Beside a delivery robot's cargo door, on its right, the body needs a painted outer panel, 2,000 a year. It continues a round body of 204 mm radius from the middle of the flank to the door's edge, 45 degrees further round, and from a level joint 608 mm above the floor up to the shoulder at about 865 mm, with 0.4 mm seams to the front shell and to the rear shell below, which has an inner radius of 201 mm. A metal rail on the flank offers a flat seat 198.2 mm from the axis with M4 threads 10 mm behind the seam, 635 and 725 mm up, later covered by a 38 mm wide strip, 1.4 mm thick and centred on the seam, that ends at 757 mm. Hands push on the free edge, and the door slides inside at 190.5 mm radius. Behind the shoulder edge stands the robot's top cap, at most 196 mm in radius.

The rail holds only one edge, so the panel needs a second hold and some stiffness toward the door. A tongue below the level joint laps 12 mm inside the rear shell and is bonded there, over about 1,100 mm². It also lines up the two surfaces at the seam. Carried straight up past the joint, its inner face would thicken the wall to 5.65 mm, and the painted face would sink there. So the root's inner face slopes off at 45 degrees from the joint's level: the thickest spot is 3.3 mm, and 1.8 mm is left at the tongue's corner.

Two ribs, at 680 and 770 mm, stiffen the curved wall. They stand 6.5 mm in from it and still clear the door by 4 mm. At 2 mm their roots are 67% of the 3 mm wall, over the usual limit of 60%, so faint sinks may show under the paint. The roots, still 2 mm in the drawing, must come down to 1.8 mm before the mould is cut.

At the flank, flat pads bear on the rail, and countersunk holes take the screws in a bed 1.5 mm deep, so the strip lies flush over them. The pads run on past the strip, to 33 mm from the seam. As drawn, they thicken the wall there to 4.8 mm, and the painted face would sink beside the strip. Before the mould is cut, that part of each pad must be cored from inside, down to the 3 mm wall, to leave level ribs 1.8 mm thick. The edge round shoulder and door is bevelled.

I mould it in ABS, drawn sideways: the bed, the holes and the ribs then all release in one direction.

CAD program (CadQuery, mm):

```python
"""Right cheek."""

import math
from itertools import accumulate
import cadquery as cq

Z = cq.Vector(0, 0, 1)
FAR = 1200
WALL = 3
SEAM = 0.4
ROOT_R = WALL / 4
ROOT_SINK = 0.02  # a rounded root runs out so far inside its wall
RING_Z = 214
RING_TOP = 234
SILL_Z = 608
FLARE_R = 236
COAT_R = 204
LIP_R = 196.5
APRON_R = 195.5
EDGE = [(0, 721, 7), (14, 725, 7), (25, 740, 7), (33, 765, 7), (39.5, 801, 7), (47, 843, 7), (56, 874, 7), (67, 884, 7), (78, 876, 7), (90, 867, 7),
        (104, 857, 7), (118, 843, 8), (128, 832, 8), (133, 815, 9), (135, 785, 9), (135.3, 730, 9), (135.5, 670, 9), (136, 610, 10),
        (138.5, 560, 12), (143.5, 507, 15), (151, 455, 22), (159, 422, 33), (169, 402, 47), (180, 396, 54)]
STRIP_Z, STRIP_LENGTH, STRIP_WIDTH, STRIP_T, TAPE = 575, 364, 38, 1.4, 0.1
STRIP_GAP = 0.6  # round a strip in its bed; it takes the gate's stub
SEAM_SCREW_Z, SEAM_SCREW_Y, PAD_DEPTH, SEAM_GRIP = (635, 725), 10, 5.8, 3.7  # under the strips
PAD_X = COAT_R - PAD_DEPTH  # where the shell bears on the flank rail
CHEEK_RIB_Z = (680, 770)
RIB_DEPTH = 7
RIB_TIP = 1.3
TONGUE_Y, TONGUE_T, TONGUE_LAP, TONGUE_R = (42, 125), 2.6, 12, COAT_R - WALL - TAPE / 2  # a cheek's lap inside the rear shell


def round_body(radius, angle, z):
    return cq.Vector(radius * math.sin(math.radians(angle)), -radius * math.cos(math.radians(angle)), z)


def block(ys, low=0):
    """The space on this panel's side of the body, between two y and above low."""
    return cq.Workplane("XY").box(FAR, ys[1] - ys[0], FAR, centered=False).translate((-FAR, ys[0], low))


FLARE_ARC = ((SILL_Z - RING_TOP) ** 2 + (FLARE_R - COAT_R) ** 2) / (2 * (FLARE_R - COAT_R))


def coat_radius(z):
    """Straight above the door's sill, a hollow arc below it."""
    return COAT_R + FLARE_ARC - math.sqrt(FLARE_ARC ** 2 - max(SILL_Z - z, 0) ** 2)


def flare(inset, bore=0):
    low, middle, high = RING_Z, 420, 920
    start, through, end = [(coat_radius(z) - inset, z) for z in (low, middle, SILL_Z)]
    return (
        cq.Workplane("XZ")
        .moveTo(*start)
        .threePointArc(through, end)
        .lineTo(COAT_R - inset, high)
        .lineTo(bore, high)
        .lineTo(bore, low)
        .close()
        .revolve(360, (0, 0, 0), (0, 1, 0))
    )


def bevel(inset):
    """The ribbon that cuts the bevelled edge all round the body; this panel takes its stretch over the shoulder and down beside the door."""
    rows = EDGE + [(360 - a, z, w) for a, z, w in EDGE[-2:0:-1]]
    crests = [round_body(APRON_R, a, z) for a, z, _ in rows]
    run = [0, *accumulate((q - p).Length for p, q in zip(crests, crests[1:] + crests[:1]))]
    inner, outer = [], []
    for k, (angle, z, width) in enumerate(rows):
        crest = crests[k]
        along = ((crests[(k + 1) % len(rows)] - crest).normalized() + (crest - crests[k - 1]).normalized()).normalized()
        foot = crest + along.cross(round_body(1, angle, 0)).normalized() * width
        slope = cq.Vector(foot.x, foot.y, 0).normalized() * coat_radius(foot.z) + Z * foot.z - crest
        crest = crest + along.cross(slope).normalized() * inset
        step = coat_radius(foot.z) - APRON_R
        inner.append(crest - slope * (3.5 / step))
        outer.append(crest + slope * (1 + 2 / step))
    return cq.Face.makeRuledSurface(*[cq.Edge.makeSpline(points, periodic=True, parameters=run) for points in (inner, outer)])


def coat(inset, bore):
    """The flared body under the bevel, round a plain cylinder of radius bore."""
    def on_outside(edge):
        middle = edge.positionAt(0.5)
        return edge.geomType() == "BSPLINE" and math.hypot(middle.x, middle.y) > bore

    body = flare(inset, bore - 1.5).split(bevel(inset)).solids("<Z")
    if inset:
        body = body.edges().filter(on_outside).fillet(WALL)
    return body.union(cq.Workplane("XY", origin=(0, 0, RING_Z - 5)).circle(bore).extrude(750))


def flank_pads():
    """Flat seats inside the seam, which run out into the wall."""
    lower, upper = [
        cq.Workplane("YZ", origin=(-PAD_X, 0, z))
        .polyline([(0, -5), (40, -16), (40, 16), (0, 5), (-40, 16), (-40, -16)])
        .close()
        .extrude(-6)
        for z in SEAM_SCREW_Z
    ]
    return lower.union(upper).intersect(flare(WALL - 0.6))


def flank_recesses():
    """The strip's bed, with the countersunk screw holes."""
    recesses = (
        cq.Workplane("YZ", origin=(0, 0, STRIP_Z))
        .slot2D(STRIP_LENGTH + 2 * STRIP_GAP, STRIP_WIDTH + 2 * STRIP_GAP, 90)
        .extrude(-300)
        .cut(flare(STRIP_T + TAPE))
    )
    holes = (
        cq.Workplane("YZ", origin=(-PAD_X, 0, 0))
        .pushPoints([(SEAM_SCREW_Y, z) for z in SEAM_SCREW_Z])
        .circle(4.5 / 2)
        .extrude(-SEAM_GRIP)
    )
    recesses = recesses.union(holes)
    for z in SEAM_SCREW_Z:
        foot = cq.Vector(-PAD_X - SEAM_GRIP + 2.4, SEAM_SCREW_Y, z)
        countersink = cq.Solid.makeCone(4.2 / 2, 4.2 / 2 + 4, 4, foot, cq.Vector(-1, 0, 0))
        recesses = recesses.union(cq.Workplane(obj=countersink))
    return recesses


def coat_shell():
    return coat(0, APRON_R).cut(coat(WALL, LIP_R)).union(flank_pads()).cut(flank_recesses())


def hoop_rib(z, ys):
    def flank(s):
        root = COAT_R - WALL + ROOT_SINK
        return [(COAT_R - WALL + 0.5 - RIB_DEPTH, z + s * RIB_TIP / 2), (root, z + s), (root, z + s * 2.5), (root + 0.5, z + s * 2.5)]

    lower, upper = flank(-1), flank(1)
    section = (
        cq.Sketch()
        .polygon([*lower, *reversed(upper), lower[0]])
        .vertices(cq.selectors.BoxSelector((COAT_R - WALL - 1, z - 1.5, -1), (COAT_R - WALL + 1, z + 1.5, 1)))
        .fillet(ROOT_R)
        .reset()
    )
    return cq.Workplane("XZ").placeSketch(section).revolve(360, (0, 0, 0), (0, 1, 0)).intersect(block(ys))


def cheek_stiffeners():
    """The tongue and two ribs."""
    inner, root, foot, edge = TONGUE_R - TONGUE_T, TONGUE_R + 0.5, SILL_Z - TONGUE_LAP, SILL_Z + SEAM / 2
    # The root slopes off at 45 degrees from the joint, so that the painted face doesn't sink
    stiffeners = (
        cq.Workplane("XZ")
        .polyline([(inner, foot), (TONGUE_R, foot), (TONGUE_R, edge), (root, edge), (root, edge + root - inner), (inner, edge)])
        .close()
        .revolve(360, (0, 0, 0), (0, 1, 0))
        .intersect(block(TONGUE_Y))
    )
    for z in CHEEK_RIB_Z:
        stiffeners = stiffeners.union(hoop_rib(z, (28, TONGUE_Y[1])))
    return stiffeners


result = coat_shell().intersect(block((SEAM / 2, FAR), SILL_Z + SEAM / 2)).union(cheek_stiffeners())
```
